One hand turns the crank of a rotary table, sometimes for dozens of turns on end. This is what it holds.

Positions are from the crankshaft's axis and the outer face of the handwheel.
- Handwheel: an M8 thread, 37 mm from the axis and parallel to it, through a rim 14 mm thick. Nothing should stick out behind the rim.
- Seat: the face round the thread is flat only from radius 29 to 46 mm.
- Force: at full load the worm needs 0.74 N m and its thrust collar 0.48 N m, and a friction washer adds 0.3 N m, so the hand gives 1.52 / 0.037 = 41 N.
- Machine table: on wide machines its surface lies 59.5 mm below the shaft. The fingers need what room is left.
- It must be tightened firmly and not work loose.
- Oily hands, coolant, chips.
- Yearly need: 1,000.

A full hand has to fit on it, yet every millimetre of thickness takes room from the knuckles. I make the grip 88 mm long, with a belly about 24 mm across. At its lowest it then passes some 10 mm above a wide machine table. That clears the grip but not fingers closed round it, so there the hand must open at the bottom of each turn. Behind the belly it narrows to under 14 mm, so that the fingers find their place.

The foot is 16 mm across. Centred at 37 mm it reaches in to radius 29 mm, just where the flat seat begins. Two flats, 14 mm apart, take a spanner to tighten it. The M8 stud is 12 mm long and ends inside the 14 mm rim.

The thinnest section is the 6.1 mm relief behind the thread. If the foot gave no support, 41 N at the belly would put 41 x 55 / 22 = 103 MPa there, which free-cutting steel carries easily.

The shape is round apart from the flats, so it is turned. It is then polished and satin chromed for the hand and against coolant.

CAD program (CadQuery, mm):

```python
"""Grip. Z is its own axis, 37 mm from the crankshaft's; its foot stands on the handwheel's outer face at z = 0."""

import math

import cadquery as cq

GRIP_FOOT_D = 16
GRIP_FOOT_L = 9
GRIP_FLATS = 14
GRIP_STUD = 12
GRIP_L = 88


def grip_curve(profile):
    """Radius and z of the grip, from its foot to its tip."""
    foot = GRIP_FOOT_D / 2
    x0, z0 = foot, GRIP_FOOT_L + 3
    x1, z1 = 9, 35
    chord = math.hypot(x1 - x0, z1 - z0)
    sag = 40 - math.sqrt(40**2 - (chord / 2) ** 2)
    neck = (
        (x0 + x1) / 2 - sag * (z1 - z0) / chord,
        (z0 + z1) / 2 + sag * (x1 - x0) / chord,
    )
    return (
        profile.lineTo(x0, z0)
        .threePointArc(neck, (x1, z1))
        .tangentArcPoint((2.5, GRIP_L - 1.5), relative=False)
        .tangentArcPoint((0, GRIP_L), relative=False)
    )


def stud(d, length, relief):
    """Outline of a threaded end below z = 0, with its relief."""
    return [(0, -length), (d / 2 - d / 8, -length), (d / 2, d / 8 - length), (d / 2, -relief), (0.38 * d, -relief), (0.38 * d, 0)]


profile = cq.Workplane("XZ").moveTo(0, GRIP_L)
for point in [*stud(8, GRIP_STUD, 2), (GRIP_FOOT_D / 2, 0)]:
    profile = profile.lineTo(*point)
grip = grip_curve(profile).close().revolve(360, (0, 0, 0), (0, 1, 0))

flats = (
    cq.Workplane("XY")
    .pushPoints([(GRIP_FLATS / 2 + 2.5, 0), (-GRIP_FLATS / 2 - 2.5, 0)])
    .box(5, GRIP_FOOT_D, GRIP_FOOT_L, centered=(True, True, False))
)

result = grip.cut(flats)
```
